We need 30,000 impellers a year for a submerged pool-vacuum pump that moves 95 L/min at 4,600 rpm against about 0.8 m of losses, with 0.047 N m of rated torque and 0.165 N m at a stall. They turn clockwise, seen from the inlet. Each is carried by a metal hub, a hexagon of 7 mm across flats and 7 mm length, whose rear end lies 0.5 mm ahead of a flat bulkhead; a pump cover with a 28 mm eye stands 13.8 mm ahead of that bulkhead, and fixed guide vanes begin at 26 mm radius. The water is filtered to 0.25 mm and chlorinated, at 5 to 35 °C.

Rim speed sets the head. Vanes that end at 18 mm radius run at 8.7 m/s, and with an estimated whirl of 1.5 m/s give 8.7 × 1.5 / 9.81 = 1.3 m, enough for the losses. The torque on the water is 1.58 kg/s × 0.018 m × 1.5 m/s = 0.043 N m, just inside the rating.

Six backward vanes, 10 mm high and 1.6 mm thick, start at 10.5 mm radius. The water enters there at 3.3 m/s against a vane speed of 5.1 m/s, an angle of 33 degrees, so the vanes start at 32. They leave at 18 degrees, which keeps the whirl, and so the torque, low.

The vanes stand open on a 2 mm disc, which a simple two-part mould can form. They run 0.8 mm from the cover, and the disc runs 1 mm from the bulkhead. Glass-filled PP keeps its size in water and is moulded round the hub.

The model, in CadQuery:

```python
"""Impeller. z runs rearward along the shaft; the bulkhead's front face lies at z = -22, and the vanes point toward -z, to the pump cover."""

from math import acos, atan2, cos, degrees, radians, sin, sqrt, tan
import cadquery as cq

DRAFT = 0.6
IMPELLER_D, IMPELLER_BACK, HUB_FLATS = 36, -23, 7
VANES, VANE_HEIGHT, VANE_THICK, VANE_START, INLET_ANGLE, OUTLET_ANGLE = 6, 10, 1.6, 10.5, 32, 18  # angles to the circumference
SHAFT_SHOULDER = -22.5
SHAFT_NUT = -29.5


def slope(length, draft=DRAFT):
    return abs(length) * tan(radians(draft))


def polar(r, angle):
    return r * cos(radians(angle)), r * sin(radians(angle))


def turned(*profile, angle=360, centre=(0, 0), start=0):
    """A profile of (radius, z) turned about the upright axis through centre, from the direction start."""
    x, y = polar(1, start)
    plane = cq.Plane(origin=(*centre, 0), xDir=(x, y, 0), normal=(y, -x, 0))
    return cq.Workplane(plane).polyline(profile).close().revolve(angle, (0, 0, 0), (0, 1, 0))


def post(d, z0, z1, draft=DRAFT, **turn):
    """Round, d across at z0, narrowing toward z1."""
    return turned((0, z0), (d / 2, z0), (d / 2 - slope(z1 - z0, draft), z1), (0, z1), **turn)


def vane(z0, z1):
    """One arc that leaves VANE_START at INLET_ANGLE and reaches the rim at OUTLET_ANGLE, with round ends."""
    r1, r2 = VANE_START, IMPELLER_D / 2
    c1, c2 = r1 * cos(radians(INLET_ANGLE)), r2 * cos(radians(OUTLET_ANGLE))
    bend = (r2 ** 2 - r1 ** 2) / (2 * (c2 - c1))
    centre = sqrt(r1 ** 2 + bend ** 2 - 2 * bend * c1)
    inlet, outlet = [polar(r, degrees(acos((r ** 2 + centre ** 2 - bend ** 2) / (2 * r * centre)))) for r in (r1, r2)]
    a1, a2 = [degrees(atan2(y, x - centre)) for x, y in (inlet, outlet)]
    half = VANE_THICK / 2
    tip = half - slope(z1 - z0)
    blade = turned(
        (bend - half, z0), (bend + half, z0), (bend + tip, z1), (bend - tip, z1),
        angle=a1 - a2, centre=(centre, 0), start=a2,
    )
    return (
        blade
        .union(post(VANE_THICK, z0, z1, angle=180, centre=inlet, start=a1))
        .union(post(VANE_THICK, z0, z1, angle=180, centre=outlet, start=a2 + 180))
    )


front = IMPELLER_BACK - 2

# backward vanes on a disc, moulded over the hub
impeller = post(IMPELLER_D + VANE_THICK + 0.6, IMPELLER_BACK, front)
impeller = impeller.union(post(HUB_FLATS + 4.4, front, SHAFT_NUT + 0.5, 4))

blade = vane(front, front - VANE_HEIGHT)
for k in range(VANES):
    impeller = impeller.union(blade.rotate((0, 0, 0), (0, 0, 1), k * 360 / VANES))

hub = (
    cq.Workplane("XY", origin=(0, 0, SHAFT_SHOULDER))
    .polygon(6, HUB_FLATS / cos(radians(30)))
    .extrude(SHAFT_NUT - SHAFT_SHOULDER)
    .edges("|Z")
    .fillet(0.5)
    .rotate((0, 0, 0), (0, 0, 1), 30)
)

result = impeller.cut(hub)
```
